- Holds an empty scissor lift up while someone works under it. One sits at each lower roller and is swung over by hand; 1000 a year.
- Datum: the roller's axis. The part turns on a 19.5 mm journal, 11.5 mm long between collar and washer, 7 mm off the arm's face.
- In use: with the deck at about 1070 mm, the frame's end bar is 177 mm from the axis and reaches 16 mm above it. The track lies 30 mm below the axis.
- Stowed along the arm: an M10 x 25 bolt on the part enters an 11 mm hole, 154 mm along the pins' line and 18 mm below it. On one side, a corner 174 mm along and 32 mm below must push a limit switch's rod.
- Load: the empty structure acts like about 1.5 kN at the deck, which sinks 4 mm for each mm of roller travel: 1.5 x 4 = 6 kN. Take it on one prop.
- Dry rooms.

The job is a short strut that swings flat beside the arm, so I laser-cut it from 10 mm S355 plate, 40 mm wide. The plate is thinner than the 11.5 mm journal, and its 20 mm hole has 0.5 mm of play, so it still turns freely when powder coated.

From the hole to the end's two corners is 176 mm, and a blunt nose between them reaches 182 mm. Lying on the track, the nose meets the end bar about 34 mm below the bar's top. When stowed, the lower corner of the same end pushes the switch rod.

A prop with a square end isn't safe to work under. Its upper corner meets the bar 10 mm above the axis, so the 6 kN pushes the end up, and only friction keeps it from sliding over the bar. That takes a coefficient of 10 / 177 = 0.06, rising to 0.09 at the bar's top, and oily steel gives only about 0.1. That is why the end has its nose: the tip is 182 mm from the axis along the prop and 8 mm off the centreline, on the side that faces the track in use, with straight edges back to both corners. The tip meets the bar 18 mm below the axis, and the thrust holds the end down. It touches 4 mm sooner than the corner would, so the deck rests at about 1090 mm instead of 1070.

The tail reaches 26 mm past the axis. Square corners there would swing at 33 mm and strike the track, 30 mm below, so 10 mm chamfers bring them in to 28 mm.

The stow bolt has an M10 thread in the plate. Tightened, its tip stands 8 mm into the arm.

With 6 kN on the nose, thrust beside that thread is 6000 / (30 x 10) = 20 N/mm², and bending adds about 11 at the edge that faces the track. That is 31 in all, far below the plate's 355.

The model, in OpenSCAD:

```openscad
// Prop. Swung over, it bears on the base's end bar and holds the empty table up.
// The origin is the roller's axis. Drawn level, stowed way up; on the arm it hangs 4 degrees below the pins' line.

$fn = 96;

SLEEVE_D = 20;
PROP_L = 176;
PROP_TAIL = 26;
PROP_W = 40;
PROP_T = 10;
STOW_AT = [155, -8];
NOSE_AT = [182, 8];  // meets the end bar below the roller's axis, so that the thrust holds the end down

module outline() {
    c = PROP_W / 4;
    difference() {
        polygon([
            [-PROP_TAIL + c, -PROP_W / 2],
            [PROP_L, -PROP_W / 2],
            NOSE_AT,
            [PROP_L, PROP_W / 2],
            [-PROP_TAIL + c, PROP_W / 2],
            [-PROP_TAIL, PROP_W / 2 - c],
            [-PROP_TAIL, -PROP_W / 2 + c]
        ]);
        circle(d = SLEEVE_D);
        translate(STOW_AT)
            circle(d = 10);  // M10
    }
}

module prop() {
    rotate([90, 0, 0])
        linear_extrude(height = PROP_T, center = true)
            outline();
}

prop();
```
